Each finger of a robot hand is closed by a braided cord, 0.5 mm thick, that a micro servo winds up. We need the winding piece on the servo's output, fifty a year. The output is a spline with 25 teeth, 4 mm over the tips and 3.5 mm at the roots. It stands 3.5 mm above the servo's case and has an M2 thread in its end.

The cord's centre must run at a radius of 4 mm, the same as on the finger's knuckles, and the piece turns up to 240°. Rated torque is 0.14 N m and stall 0.34 N m, which makes 85 N in the cord. Neighbouring servos stand 10.6 mm apart with the same piece on each. The cord's end must hold without a clamp, and it gets replaced now and then.

The spline's teeth are only a quarter of a millimetre deep and see 0.34 N m at stall. That calls for metal and a broached socket, so the drum is turned from aluminium bar. The socket is 3 mm deep. It starts 0.5 mm above the servo's case, so the drum never rubs there. An M2 screw through the 2.2 mm bore holds it on.

Teeth that run right to the floor can't be broached cleanly: the broach has no run-out there and the chips no room. So the socket has a relief groove at its floor, 4.3 mm across and 0.5 mm wide, which is turned before the teeth are broached. The floor at 3 mm rests on the spline's end, and the 2.5 mm of teeth below the groove bear about 12 MPa at stall.

A core of 7.5 mm puts the centre of a 0.5 mm cord at a radius of 4 mm. The groove is 1.5 mm wide, enough for less than one turn. The rims are 10 mm across: 1.25 mm of depth keeps a slack cord in, and 0.6 mm stays free to the next drum.

A 0.8 mm eye runs through the drum at the edge of the core. The cord comes up through it and ends in a knot, so a new one needs no clamp or glue. At stall the cord is pulled round the eye's edges with up to 85 N, and sharp edges can cut the braid. So they are rounded to about 0.2 mm, with an abrasive cord drawn through the eye, before a cord is fitted. Total height is 4.5 mm.

The model, in FreeCAD:

```python
"""Drum. Broached to the servo's spline. The tendon comes up through the eye and is knotted there. z = 0 is the drum's lower face, 0.5 above the servo's case."""

import math
import FreeCAD as App
import Part
from FreeCAD import Vector

CLEAR = {1.7: 1.9, 2: 2.2, 2.2: 2.6, 2.5: 2.7, 2.9: 3.4, 3: 3.4, 4: 4.5, 5: 5.5}
SLIP = 0.02
SPLINE_D = 4
SPLINE_H = 3.5
SPLINE_TEETH = 25
SPLINE_ROOT = 3.5
DRUM_D, DRUM_H, DRUM_GROOVE, DRUM_EYE, DRUM_LIFT = 10, 4.5, (1, 2.5), 0.8, 0.5
RELIEF_D, RELIEF_W = 4.3, 0.5  # groove at the socket's floor, the broach's run-out
TENDON_D = 0.5
TENDON_R = 4
TENDON_CORE = 2 * TENDON_R - TENDON_D


def polar(radius, angle):
    return radius * math.cos(math.radians(angle)), radius * math.sin(math.radians(angle))


def holes(d, points, span):
    return [Part.makeCylinder(d / 2, span[1] - span[0], Vector(x, y, span[0])) for x, y in points]


def prism(points, span):
    corners = [Vector(x, y, span[0]) for x, y in points]
    return Part.Face(Part.makePolygon(corners + corners[:1])).extrude(Vector(0, 0, span[1] - span[0]))


def turned(*corners):
    """A body of revolution about Z through corners (diameter, z)."""
    points = [Vector(d / 2, 0, z) for d, z in corners]
    half = Part.Face(Part.makePolygon(points + points[:1]))
    return half.revolve(Vector(0, 0, 0), Vector(0, 0, 1), 360)


def spline_outline(play=0):
    return [polar((d + play) / 2, 180 / SPLINE_TEETH * (2 * k + odd)) for k in range(SPLINE_TEETH) for odd, d in enumerate((SPLINE_D, SPLINE_ROOT))]


(low, high), socket = DRUM_GROOVE, SPLINE_H - DRUM_LIFT
part = turned((CLEAR[2], 0), (DRUM_D, 0), (DRUM_D, low), (TENDON_CORE, low), (TENDON_CORE, high), (DRUM_D, high), (DRUM_D, DRUM_H), (CLEAR[2], DRUM_H))
part = part.cut(prism(spline_outline(SLIP), (0, socket)))
part = part.cut(holes(RELIEF_D, [(0, 0)], (socket - RELIEF_W, socket)))
part = part.cut(holes(DRUM_EYE, [(0, TENDON_CORE / 2)], (0, DRUM_H)))  # its edges are rounded to about 0.2 with an abrasive cord

result = part.removeSplitter()
Part.show(result)
```
